This is the shaft end through which a chain turns a robot's roller brush. Distances are from the end face of the brush's tube, outwards.

- Inwards: a hub in the tube with a 15 mm bore, 30 deep, and a 5 mm cross pin at 18.
- 0 to 4: an end disc with a 21 mm hole, and its screws.
- 13 to 22: a 6002 bearing, 15 mm bore. Its outer ring floats lengthways in the frame, so its inner ring must stay put on the shaft.
- 26 to 43: a chain sprocket, 14 mm bore, with a 5 x 5 x 14 key. The chain pulls at 40.7.

The torque is 3.4 N m at 500 rpm, 6.8 at a jam, when the chain pulls with 370 N. Water and detergent reach everything. We need 200 a year.

Everything sits on one axis, so the stub is turned from bar. 303 stainless stands the water and cuts well.

The diameters step down from a collar, so each part slides on from its own end. The first 30 mm are 15.04, a press fit in the hub. A 20 mm collar fills the 13 mm to the bearing: it stops the stub against the hub's face, stops the bearing, and passes the disc's 21 mm hole. The bearing seat is 15.011, a light press, because the outer ring is the one that floats. A short cone leads down to 14 for the sprocket.

At a jam, 370 N acts 23 beyond the bearing's middle: 8.6 N m, or 26 MPa in the 15 mm section. The cross pin, in a 5 mm hole at 18, backs up the press fit. Alone it would carry the 6.8 N m at 23 MPa of shear.

The key seat is 14 long and 3 deep, with round ends, from 27.5 to 41.5.

The model, in FreeCAD:

```python
"""Driven stub."""

import FreeCAD as App
import Part
from FreeCAD import Vector

X, Y, Z = Vector(1, 0, 0), Vector(0, 1, 0), Vector(0, 0, 1)
KEY_W = 5
KEY_SEAT = 3
BEARING_GRIP = 0.011
SHAFT_D, COLLAR_D = 15, 20
MOTOR_SHAFT_D = 14
BEAM_HALF = 548
SPROCKET_Y = 561
SPROCKET_KEY_L = 14
BRUSH_HALF = 535
HUB_L = 30
HUB_PIN_D = 5
HUB_PIN_Z = 18
STUB_GRIP = 0.04
STUB_END = 578
SPROCKET_KEY_Y = (SPROCKET_Y + STUB_END) / 2
CHAMFER = 0.5


def key_seat(d, z, length):
    x, r = d / 2 - KEY_SEAT, KEY_W / 2
    low, high = z - length / 2 + r, z + length / 2 - r
    outline = Part.Wire([
        Part.LineSegment(Vector(x, r, low), Vector(x, r, high)).toShape(),
        Part.Arc(Vector(x, r, high), Vector(x, 0, high + r), Vector(x, -r, high)).toShape(),
        Part.LineSegment(Vector(x, -r, high), Vector(x, -r, low)).toShape(),
        Part.Arc(Vector(x, -r, low), Vector(x, 0, low - r), Vector(x, r, low)).toShape(),
    ])
    return Part.Face(outline).extrude(X * KEY_W)


def pin_hole(d):
    return Part.makeCylinder(HUB_PIN_D / 2, d, Vector(0, -d / 2, -HUB_PIN_Z), Y)


collar, shoulder, end = BEAM_HALF - BRUSH_HALF, SPROCKET_Y - BRUSH_HALF, STUB_END - BRUSH_HALF
seat = SHAFT_D + BEARING_GRIP
hub = SHAFT_D + STUB_GRIP

# half section: (radius, z)
profile = [
    (0, -HUB_L),
    (hub / 2 - CHAMFER, -HUB_L),
    (hub / 2, -HUB_L + CHAMFER),
    (hub / 2, 0),
    (COLLAR_D / 2, 0),
    (COLLAR_D / 2, collar),
    (seat / 2, collar),
    (seat / 2, shoulder - 0.5),
    (MOTOR_SHAFT_D / 2, shoulder),
    (MOTOR_SHAFT_D / 2, end - CHAMFER),
    (MOTOR_SHAFT_D / 2 - CHAMFER, end),
    (0, end),
    (0, -HUB_L),
]
section = Part.Face(Part.makePolygon([Vector(r, 0, z) for r, z in profile]))
stub = section.revolve(Vector(0, 0, 0), Z, 360)
stub = stub.cut(pin_hole(hub))
stub = stub.cut(key_seat(MOTOR_SHAFT_D, SPROCKET_KEY_Y - BRUSH_HALF, SPROCKET_KEY_L))

result = stub
Part.show(result)
```
